A telescopic arm's drive pulley needs a bearing on a wall that is only 5 mm thick. Design the housing for it.

Datum: the pulley's axis, on the wall's inner face (z = 0); the pulley lies toward −z.

- The bearing is a 6002: 15 × 32 × 9 mm, with its outer ring against the wall. The wall has a Ø27 hole on the axis.
- The pulley's hub comes in from −z and touches the bearing's inner ring at z = −9. It is Ø20 up to z = −14 and Ø23 beyond.
- Four M4 screws come through the wall on Ø43, at 45° to the horizontal.
- The belt loads the bearing with about 500 N radially.

Stay within Ø60, and don't reach beyond z = −12. It works from −20 to +30 °C, and the bearing must not creep in its seat. Two go into each machine, so 600 a year.

The wall is too thin to seat a bearing, but it can close a cup from one side. So the bearing lies in a 9 mm deep seat, held between the wall and a shoulder 2.5 mm wide. The shoulder leaves a Ø27 opening, which clears the Ø20 hub by 3.5 mm all round.

I turn it from 6061. Seat and wall face are cut in one chucking, so the bearing sits square to the wall. The pressure is low: 500 / (32 × 9) = 1.7 MPa.

The seat is 0.01 mm smaller than the bearing. Aluminium shrinks more than steel: 40 K of cooling adds about 0.014 mm of grip, while 10 K of warming takes off less than 0.004. That holds a ring of full size over the whole range. But a 6002 may measure up to 0.011 mm less than 32 mm: the smallest is 0.001 mm loose at 20 °C and almost 0.005 mm at +30 °C, and could creep. So I don't rely on the press fit alone: each outer ring is also bonded in with bearing retaining compound, which fills such a gap. It goes on thinly, and what squeezes out is wiped off, so that none gets into the balls or between cup and wall.

At 54 mm outside, the M4 threads have 3.5 mm of metal toward the seat and the same toward the rim. A depth of 12 mm leaves the shoulder 3 mm thick and ends 2 mm short of the larger hub.

The part in CadQuery (millimetres):

```python
"""Bearing cup. Its open face, z = 0, lies on the arm wall."""

import cadquery as cq

SLEEVE_BEARING = (15, 32, 9)
BEARING_GRIP = 0.01  # interference of a pressed ring of full size; each ring is also bonded in with retaining compound
CUP_D, CUP_T = 54, 12

r, seat, depth = CUP_D / 2, (SLEEVE_BEARING[1] - BEARING_GRIP) / 2, SLEEVE_BEARING[2]
cup = (
    cq.Workplane("XZ")
    .polyline([
        (seat + 0.5, 0), (r - 0.5, 0), (r, -0.5), (r, 0.5 - CUP_T), (r - 0.5, -CUP_T),
        (seat - 2.5, -CUP_T), (seat - 2.5, -depth), (seat, -depth), (seat, -0.5),
    ])
    .close()
    .revolve(360, (0, 0, 0), (0, 1, 0))
    .faces(">Z")
    .workplane(origin=(0, 0, 0))
    .polarArray(43 / 2, 45, 360, 4)
    .hole(4)
)

result = cup
```
